- This link turns freely on a robot's elbow axis and passes a fixed angle from one levelling rod to another.
- Positions are from the elbow axis; "out" is the distance to the right of the robot's middle plane.
- Pivot: a 50 mm shaft with two taper roller bearings, 50 × 90 × 21.75. The neighbouring fork ends 135 out. A 70 × 95 × 10 seal, which runs on a 70 mm spacer on the shaft, closes the inner side. On the outer side a nut, 11 thick, holds the bearings, and a cap pressed 7 mm deep into the 90 mm bore keeps the dust out.
- Upper rod: joint 300 mm away, 40° above forward; eye 50 wide, centred 147 out.
- Lower rod: joint 300 mm away at 153°; eye 50 wide, centred 253 out.
- Each eye runs on an overhung shaft with a 32 mm seat, 14 long, and an M24 thread behind it. The shaft's shoulder lies 3 mm from the eye.
- Rod force: 3 kN at rest, 6 kN when braking.
- Indoors, with cardboard dust. 1,200 a year.

The two rods run in different planes, 147 and 253 mm out. I put the link's body at 199, nearly halfway, so each rod pulls only 52 to 54 mm off its plane. At 6 kN that is about 320 N m of bending.

The body is an open triangle, 34 mm thick. Its three bars join the pivot and both joints directly, and the middle carries little, so it is left out. Ductile iron, sand-cast, gives the bars and three bosses in one piece, with the parting in the plane of the bars and draft both ways.

The front boss faces inwards at 175 and the rear one outwards at 225, each 3 mm from its rod eye. Both are 46 mm deep to hold the seat and a long thread.

The pivot hub runs from 139 to 225, which clears the fork by 4 mm. Its two bearings sit either side of an 8 mm web and are bored from opposite faces. Three reamed holes take the fitted screws that locate and clamp the casting on the machine.

CAD program (FreeCAD, mm):

```python
"""Triangle. It lies flat: x points forward, y up, and z runs along the elbow axis, out from the robot's middle plane."""

import math
import FreeCAD as App
import Part
from FreeCAD import Vector

LEG, FRONT_LEG_ANGLE, REAR_LEG_ANGLE = 300, 40, 153  # the levelling triangle
DRAFT, LEAD_IN = 1.5, 1
RING_PRESS = 0.04
RING_EDGE = 0.5
PAD_SIDE = 225
EYE_WIDTH = 50
EYE_GAP = 3
TRIANGLE_INNER_SIDE, TRIANGLE_MID_SIDE = 139, 199
WRIST_SIDE = 119
ELBOW_BEARING = (50, 90, 21.75)
SPACER_SEAL = (70, 95, 10)
TRIANGLE_WEB = (171, 179)  # the shoulder between its two bearings
STUB_SEAT = (32, 14, 46, 24, 3)


def polar(radius, angle):
    return (radius * math.cos(math.radians(angle)), radius * math.sin(math.radians(angle)))


def top(z, x=0, y=0):
    return App.Placement(Vector(x, y, z), App.Rotation())


def under(z, x=0, y=0):
    return App.Placement(Vector(x, y, z), App.Rotation(Vector(1, 0, 0), 180))


def outline(*corners, inset=0):
    """A flat wire through corners (x, y) or (x, y, radius), moved inward by the inset."""
    points, turns = [Vector(corner[0], corner[1], 0) for corner in corners], []
    for before, here, after, corner in zip(points[-1:] + points, points, points[1:] + points[:1], corners):
        radius = corner[2] - inset if len(corner) > 2 else 0
        back, on = (before - here).normalize(), (after - here).normalize()
        half = back.getAngle(on) / 2
        inward = (back + on).normalize()
        tip = here + inward * (inset / math.sin(half))
        crown = tip + inward * (radius / math.sin(half) - radius) if radius else None
        turns.append((tip + back * (radius / math.tan(half)), crown, tip + on * (radius / math.tan(half))))
    edges = []
    for (start, crown, end), following in zip(turns, turns[1:] + turns[:1]):
        if crown is not None:
            edges.append(Part.Arc(start, crown, end).toShape())
        edges.append(Part.LineSegment(end, following[0]).toShape())
    return Part.Wire(edges)


def oblong(length, width, radius):
    return [(i * length / 2, j * width / 2, radius) for i, j in ((-1, -1), (1, -1), (1, 1), (-1, 1))]


def turned(*profile):
    """A solid of revolution about z, through corners (radius, z) or (radius, z, fillet)."""
    face = Part.Face(outline(*profile))
    face.rotate(Vector(0, 0, 0), Vector(1, 0, 0), 90)
    return face.revolve(Vector(0, 0, 0), Vector(0, 0, 1), 360)


def drafted(plane, corners, height, edge=0, taper=DRAFT):
    """A cast block that rises from the plane, narrows by its draft and has a rounded top edge."""
    crown = outline(*corners, inset=height * math.tan(math.radians(taper)))
    crown.translate(Vector(0, 0, height))
    block = Part.makeLoft([outline(*corners), crown], True, True)
    if edge:
        block = block.makeFillet(edge, [e for e in block.Edges if e.CenterOfMass.z > height - 0.01])
    return block.transformed(plane.toMatrix())


def barrel(plane, radius, length, parting, edge=4):
    """A cast eye that reaches down from the plane and is widest at its parting."""
    slope = math.tan(math.radians(DRAFT))
    waist = radius + slope * max(parting, length - parting)
    eye = turned((0, 0), (waist - slope * parting, 0, edge), (waist, -parting),
                 (waist - slope * (length - parting), -length, edge), (0, -length))
    return eye.transformed(plane.toMatrix())


def holes(plane, spots, d, depth):
    """Cutters for a pattern of like through holes whose mouths lie in one plane."""
    return [Part.makeCylinder(d / 2, depth + 1, Vector(x, y, -depth - 0.5)).transformed(plane.toMatrix())
            for x, y in spots]


def bore(plane, steps, seats=1):
    """Cutter for a stepped bore: (diameter, depth) from its mouth inward. So many of its steps are seats, each with a lead-in."""
    mouth = steps[0][0] / 2
    profile, level = [(0, 0.5), (mouth + LEAD_IN + 0.5, 0.5)], -LEAD_IN
    for k, (d, depth) in enumerate(steps):
        profile += [(d / 2 + RING_EDGE, level), (d / 2, level - RING_EDGE)] if 0 < k < seats else [(d / 2, level)]
        profile.append((d / 2, -depth))
        level = -depth
    return turned(*profile, (0, level)).transformed(plane.toMatrix())


def stub_seat(plane, seat, thickness):
    """The fitted seat and the thread behind it that hold a stub shaft."""
    d, length, _, size, _ = seat
    return bore(plane, [(d, length + 2)]), holes(plane, [(0, 0)], size, thickness)


FRONT_LEG, REAR_LEG = polar(LEG, FRONT_LEG_ANGLE), polar(LEG, REAR_LEG_ANGLE)
UPPER_ROD_SIDE = WRIST_SIDE + EYE_GAP + EYE_WIDTH / 2
STUB_BOSS = 46
TRIANGLE_FRONT_SIDE = UPPER_ROD_SIDE + EYE_WIDTH / 2 + EYE_GAP
TRIANGLE_BORES = [bore(top(PAD_SIDE), [(ELBOW_BEARING[1] - RING_PRESS, PAD_SIDE - TRIANGLE_WEB[1]), (78, PAD_SIDE - TRIANGLE_WEB[0] + 1)]),
                  bore(under(TRIANGLE_INNER_SIDE), [SPACER_SEAL[1:], (ELBOW_BEARING[1] - RING_PRESS, TRIANGLE_WEB[0] - TRIANGLE_INNER_SIDE)], 2)]
TRIANGLE_REAR_SEAT = stub_seat(top(PAD_SIDE, *REAR_LEG), STUB_SEAT, STUB_BOSS)
TRIANGLE_FRONT_SEAT = stub_seat(under(TRIANGLE_FRONT_SIDE, *FRONT_LEG), STUB_SEAT, STUB_BOSS)
TRIANGLE_HALF = 17
TRIANGLE_TOOLING_HOLES = holes(top(TRIANGLE_MID_SIDE + TRIANGLE_HALF), [(-202, 118), (172, 164), (-72, 42)], 8,
                               2 * TRIANGLE_HALF)  # fitted screws locate and clamp it on the machine


def triangle_skin():
    rim = [(0, -22, 20), (FRONT_LEG[0] + 54, FRONT_LEG[1] + 24, 16), (REAR_LEG[0] - 60, REAR_LEG[1] + 11, 16)]
    window = [(-78, 60, 14), (46, 60, 14), (177, 169, 9), (-203, 125, 7)]
    halves = [drafted(face(TRIANGLE_MID_SIDE), [(x, way * y, r) for x, y, r in rim], TRIANGLE_HALF, 5, taper=4)
              for face, way in ((top, 1), (under, -1))]
    skin = halves[0].fuse(halves[1]).removeSplitter()
    for face, way in ((top, 1), (under, -1)):
        skin = skin.cut(drafted(face(TRIANGLE_MID_SIDE), [(x, way * y, r) for x, y, r in window], TRIANGLE_HALF + 1, taper=-6))
    slant = math.degrees(math.atan2(FRONT_LEG[1] - REAR_LEG[1], FRONT_LEG[0] - REAR_LEG[0]))
    tie = App.Placement(Vector((FRONT_LEG[0] + REAR_LEG[0]) / 2, (FRONT_LEG[1] + REAR_LEG[1]) / 2, TRIANGLE_MID_SIDE),
                        App.Rotation(Vector(0, 0, 1), slant))
    skin = skin.cut(drafted(tie * under(TRIANGLE_HALF + 1), oblong(390, 13, 6), 6, 2, taper=15))  # the flute in the tie
    for eye in (barrel(top(PAD_SIDE), 56, PAD_SIDE - TRIANGLE_INNER_SIDE, PAD_SIDE - TRIANGLE_MID_SIDE),
                barrel(top(PAD_SIDE, *REAR_LEG), 46, STUB_BOSS, PAD_SIDE - TRIANGLE_MID_SIDE),
                barrel(under(TRIANGLE_FRONT_SIDE, *FRONT_LEG), 41, STUB_BOSS, TRIANGLE_MID_SIDE - TRIANGLE_FRONT_SIDE)):
        skin = skin.fuse(eye)
    return skin.removeSplitter()


def make_triangle():
    triangle = triangle_skin()
    triangle = triangle.cut([TRIANGLE_BORES[0], TRIANGLE_REAR_SEAT[0], TRIANGLE_FRONT_SEAT[0]])
    triangle = triangle.cut([TRIANGLE_BORES[1]] + TRIANGLE_REAR_SEAT[1] + TRIANGLE_FRONT_SEAT[1] + TRIANGLE_TOOLING_HOLES)
    return triangle.removeSplitter()


result = make_triangle()
Part.show(result)
```
